In a small actuator, this gear takes 0.32 Nm from a motor pinion (11 teeth, module 0.5, shift +0.4, 13.25 mm off its axis), releases a brake spring and drives the next pinion, at up to 935 rpm; 50,000 a year. Ahead of the brake drum's front face, the motor pinion lies from 0.5 to 6.5 mm and another gear begins at 6.6 mm; the driven pinion has a 7.8 mm core with two opposite dogs, 13.8 mm across, with flanks that run 0.4 mm inside the radii at 21 degrees to each side of their centre line, from -7.25 to 3.25 mm, where a 13.8 mm flange 2 mm thick follows. The spring, of 0.8 mm wire, fills the 16 mm drum back to -6.9 mm, with two tangs turned in to 4.2 mm radius, 36 degrees to each side of one dog; the gear must swing 15 degrees each way before it drives the dogs.

Teeth, drive and brake release belong in one piece, and the tooth force is small: 0.32 Nm / 10.5 mm = 30 N. Moulded acetal carries that and runs quietly against a metal pinion.

The centre distance gives 42 teeth with a shift of -0.4. The rim is 6 mm wide, from 0.1 to 6.1 mm. Its web is 3 mm thick and stops 0.15 mm short of the pinion's flange, which turns in a 15.2 mm recess.

The web's opening fits round the core and leaves the dogs 15 degrees of swing each way. Its edges then drive both dogs.

Two claws reach back to -7.25 mm, through the whole spring. They stand outside the tangs, 39 degrees to each side of their own centre line, so a claw meets a tang after 15 degrees. Their flanks run 0.4 mm inside the radii at that angle, half the wire's thickness, and so lie flat on the wire.

The model, in build123d:

```python
"""First wheel. Swings on the first pinion's core: a claw takes the brake spring along, and the web drives both dogs.

The first pinion is the driven one. The wheel's back face lies on z = 0, 0.1 mm ahead of the drum's front face, and +Z points ahead.
Names that end in _Z are stations along the actuator, on which the drum's front face lies at 38.5.
"""

import math
from build123d import *

DRAFT = 1
FINE_DRAFT = 0.6
PLATE_Z = 38
DRUM_Z = 31
BRAKE_WIRE = 0.8
BRAKE_COILS = 6.8
TANG_R = 1.6
DOG_CORE_D = 7.8
DOG_D = 13.8
DOG_PLAY = 0.1
WEB_T = 3
LOST_MOTION = 15  # degrees each way: claw to tang, tang to dog, and wheel to dog
TANG_TURN = 180 * (math.ceil(BRAKE_COILS) - BRAKE_COILS)
FIRST_WHEEL = (0.5, 42, -0.4)
PRESSURE_ANGLE = 20
TOOTH_THINNING = 0.05
FACE_W = 6
WHEEL_RIM_D = 15.2
GEAR_Z = PLATE_Z + 0.6
DOG_Z = DRUM_Z + 0.25
ON_BASE = (Align.CENTER, Align.CENTER, Align.MIN)


def tan(angle):
    return math.tan(math.radians(angle))


def polar(radius, angle, about=(0, 0)):
    return about[0] + radius * math.cos(math.radians(angle)), about[1] + radius * math.sin(math.radians(angle))


def drafted(outline, z0, z1, inset=0.0, draft=DRAFT):
    """A body from outline(inset) at z0 that narrows by the draft on its way to z1."""
    with BuildPart() as body:
        ends = [Plane.XY.offset(z0) * outline(inset).face(), Plane.XY.offset(z1) * outline(inset + abs(z1 - z0) * tan(draft)).face()]
        loft(ends, ruled=True)
    return body.part


def pins(places, d, z0, z1, draft=FINE_DRAFT):
    """Round bosses or core pins, d across at z0, that narrow by the draft on their way to z1."""
    with BuildPart() as body:
        radii = d / 2, d / 2 - abs(z1 - z0) * tan(draft)
        with Locations(*[(x, y, min(z0, z1)) for x, y in places]):
            if draft:
                Cone(*(radii if z1 > z0 else radii[::-1]), abs(z1 - z0), align=ON_BASE)
            else:
                Cylinder(d / 2, abs(z1 - z0), align=ON_BASE)
    return body.part


def gear_outline(module, teeth, shift, thinning=TOOTH_THINNING):
    """Involute teeth, the first on +X."""
    pitch, angle = module * teeth / 2, math.radians(PRESSURE_ANGLE)
    base, tip, root = pitch * math.cos(angle), pitch + module * (1 + shift), pitch - module * (1.25 - shift)
    at_base = (module * (math.pi / 2 + 2 * shift * math.tan(angle)) - thinning) / (2 * pitch) + math.tan(angle) - angle
    start = max(base, root + 0.25 * module)
    radii = [start + (tip - start) * (k / 4) ** 1.5 for k in range(5)]
    flank = [(r, math.degrees(at_base - math.tan(math.acos(base / r)) + math.acos(base / r))) for r in radii]
    step = 360 / teeth
    with BuildSketch() as flat:
        with BuildLine():
            with BuildLine(mode=Mode.PRIVATE) as tooth:
                rising = Spline(*[polar(r, -half) for r, half in flank])
                falling = Spline(*[polar(r, half) for r, half in flank[::-1]])
                ThreePointArc(rising @ 1, (tip, 0), falling @ 0)
                ThreePointArc(falling @ 1, polar(root, step / 2), polar(start, step - flank[0][1]))
            add([edge.rotate(Axis.Z, k * step) for k in range(teeth) for edge in tooth.edges()])
        make_face()
    return flat.sketch


def dog_pair(half_angle, d, corner, inset=0.0):
    """Two opposite sectors about X. Each flank lies flat on a tang of the brake spring that stands at the half angle."""
    apex = ((BRAKE_WIRE / 2 + inset) / math.sin(math.radians(half_angle)), 0)
    with BuildSketch() as flat:
        Polygon(apex, polar(d, -half_angle, apex), polar(d, half_angle, apex), align=None)
        mirror(about=Plane.YZ)
        Circle(d / 2 - inset, mode=Mode.INTERSECT)
        if corner:
            fillet([v for v in flat.vertices() if abs(v.Y) > 0.01], corner - inset)
    return flat.sketch


def dog_outline(inset, swing=0.0, play=0.0):
    """The first pinion's core and its two dogs; with a swing, the room that they have in the wheel."""
    with BuildSketch() as flat:
        add(dog_pair(TANG_TURN - LOST_MOTION + swing, DOG_D + 6 * play, 3 * play, inset))
        Circle((DOG_CORE_D + play) / 2 - inset)
        fillet([v for v in flat.vertices() if math.hypot(v.X, v.Y) < DOG_CORE_D / 2 + DOG_PLAY], 0.25)
    return flat.sketch


def claw_outline(inset):
    """One of the first wheel's two claws, on +X."""
    with BuildSketch() as flat:
        add(dog_pair(90 - TANG_TURN - LOST_MOTION, DOG_D, TANG_R - BRAKE_WIRE / 2, inset).faces().sort_by(Axis.X)[-1])
        Circle(DOG_CORE_D / 2 + 2 * DOG_PLAY + inset, mode=Mode.SUBTRACT)
    return flat.sketch


with BuildPart() as wheel:
    extrude(gear_outline(*FIRST_WHEEL, 1.6 * TOOTH_THINNING), FACE_W)
    add(pins([(0, 0)], WHEEL_RIM_D, FACE_W, WEB_T, 2), mode=Mode.SUBTRACT)
    extrude(dog_outline(0, LOST_MOTION, DOG_PLAY), WEB_T, dir=(0, 0, 1), mode=Mode.SUBTRACT)
    for turn in (90, -90):
        add(drafted(claw_outline, 0, DOG_Z - GEAR_Z, draft=FINE_DRAFT), rotation=(0, 0, turn))

result = wheel.part
```
